This is the visible top of a robot vacuum's lid, the surface that buyers look at and users wipe and press. We need 60,000 a year.

Datum: floor under the robot's centre, x rearward, z up.

- It lies on a carrier plate whose top is at z = 76.5 and whose outline is 1 mm inside the lid's.
- The surrounding frame's opening runs from x = -109.3 to 92.3, with a half width of 106.3 at x = -4. Its four sides are bowed and its corners have radii of about 31. The frame's inner edge is at z = 77.3.
- A light ring 24 mm across passes through at x = -53.5, y = 0, and ends at z = 78. Its 26 mm flange lies below z = 76.5, free of the carrier in a 26.4 mm hole. The ring, with the push button in it, hangs from this face by glue on that flange.
- At x = 85 the face must close in the 4 mm head of a latch pin.
- The user shuts the lid by pressing its rear edge with about 5 N.

The carrier underneath backs it against the finger that shuts the lid. This piece holds down the latch pin's head, which then pushes up on it with about 5 N: the 67 mm² of glue within 3 mm of the head's socket sees less than 0.1 MPa. It also holds the light ring and its button: if a finger pushes the button down on the ring with 20 N, the flange's 71 mm² of glue sees 0.3 MPa, which is little for an acrylic adhesive. Otherwise it has only to look good and stay that way. Acrylic is harder than ABS or polycarbonate, comes glossy from a polished mould and needs no paint that wiping could wear.

The plate is 1.5 mm thick, from 76.5 to 78, and flush with the light ring. It stands 0.7 mm above the frame's inner edge. The outline leaves 0.8 mm to the frame all round. A 0.4 mm chamfer breaks the outer top edge, which would otherwise be a sharp, brittle corner under the user's fingers.

The only hole is 24.2 mm across, 0.1 mm clear of the ring on each side and small enough to cover its flange. The rest of the underside is flat. It can be glued over the whole carrier, and it shuts in the latch pin's head without a feature of its own.

The model, in CadQuery:

```python
"""Lid face."""

import math
import cadquery as cq

TOP = 78
LID = (-108.5, 91.5, 105.5, 410, 400, 290, 30, 31)
WIDEST_X = -4
LID_T = 1.5
BUTTON_X = -53.5
RING_D = 24


def bowed(sizes):
    """The points of the lid's outline: four bowed sides and four round corners."""
    front, rear, half, front_bow, side_bow, rear_bow, front_corner, rear_corner = sizes
    side, corners = cq.Vector(WIDEST_X, half - side_bow), []
    for x, bow, corner, way in ((rear - rear_bow, rear_bow, rear_corner, -1), (front + front_bow, front_bow, front_corner, 1)):
        centre = cq.Vector(x, 0)
        a, b, d = bow - corner, side_bow - corner, side - centre
        turn = math.acos((a * a + d.Length ** 2 - b * b) / (2 * a * d.Length))
        angle = math.atan2(d.y, d.x) - way * turn
        middle = centre + cq.Vector(math.cos(angle), math.sin(angle)) * a
        end, flank = (middle - centre).normalized(), (middle - side).normalized()
        arc = [middle + v.normalized() * corner for v in (end, end + flank, flank)]
        corners.append([(p.x, p.y) for p in arc])
    right = [*corners[0], (WIDEST_X, half), *corners[1][::-1]]
    return [*right, (front, 0), *[(x, -y) for x, y in right[::-1]], (rear, 0), right[0]]


points = bowed(LID)
outline = cq.Workplane("XY", origin=(0, 0, TOP - LID_T)).moveTo(*points[0])
for k in range(1, len(points), 2):
    outline = outline.threePointArc(points[k], points[k + 1])

face = outline.close().extrude(LID_T)
face = face.faces(">Z").edges().chamfer(0.4)
face = face.faces(">Z").workplane(origin=(BUTTON_X, 0, TOP)).hole(RING_D + 0.2)

result = face
```
